Each segment of a turbine's shaft seal weighs about 1 kg and must be held inward, even where it hangs upside down or lies on top. Design the spring behind it. We want 1.5 to 4 times the segment's weight at rest.

The segment's back has a flat-bottomed pocket, 82.4 mm long round the shaft and 16.6 mm wide, with 3.5 mm corner radii. The steel groove floor behind it is curved to a radius of 151 mm and lies 10 mm from the pocket's bottom at the middle. When the shaft rubs, that distance shrinks to 8 mm, and the spring must return the segment afterwards. It sits in steam at up to 150 C.

The room is long and shallow, which suits a leaf bent to an arch: both ends stand in the pocket and the crown bears on the groove floor. Hard stainless 301 strip resists the steam; it is laser-cut, rolled and stress relieved.

The strip is 0.8 mm thick and 16 mm wide. In place it spans 80 mm and rises 9.2 mm, which with its thickness fills the 10 mm. The pocket leaves room for the ends to spread as the arch flattens, and the corners are rounded to match it.

Before fitting, the strip is bent 11 degrees further, so the crown is pressed down by about 1.9 mm. The force is 48 × 193,000 × 0.68 × 1.9 / 80³ ≈ 23 N, a little over twice the segment's weight. After 2 mm more it is near 48 N, at 48 × 80 / 4 / 1.7 ≈ 560 MPa, which hard strip takes elastically. The force is still to be measured.

The part in OpenSCAD (millimetres):

```openscad
// Packing spring. An arch that stands with both ends on z = 0.

$fn = 720;

GROOVE_R = 151;
SEAT_R = 141;
SEAT_ROUND = 3.5;
SPRING_T = 0.8;
SPRING_W = 16;
SPRING_SPAN = 80;
SPRING_RISE = GROOVE_R - SEAT_R - SPRING_T;
SPRING_R = (pow(SPRING_SPAN, 2) / 4 + pow(SPRING_RISE, 2)) / (2 * SPRING_RISE);

drop = SPRING_R - SPRING_RISE;
end_angle = atan2(SPRING_SPAN / 2, drop);
eps = 0.01;

module arch_profile() {
    intersection() {
        difference() {
            circle(r = SPRING_R + SPRING_T);
            circle(r = SPRING_R);
        }
        polygon([[0, 0], [SPRING_SPAN, 2 * drop], [-SPRING_SPAN, 2 * drop]]);
    }
}

// Rounds one corner of an end face, along the radius of the arch
module corner_cutter() {
    rotate([0, end_angle, 0])
        translate([-SEAT_ROUND, SPRING_W / 2 - SEAT_ROUND, SPRING_R - 1])
            linear_extrude(height = SPRING_T + 2)
                difference() {
                    square(SEAT_ROUND + eps);
                    circle(r = SEAT_ROUND);
                }
}

translate([0, 0, -drop])
    difference() {
        rotate([90, 0, 0])
            linear_extrude(height = SPRING_W, center = true)
                arch_profile();
        for (mx = [0, 1], my = [0, 1])
            mirror([mx, 0, 0])
                mirror([0, my, 0])
                    corner_cutter();
    }
```
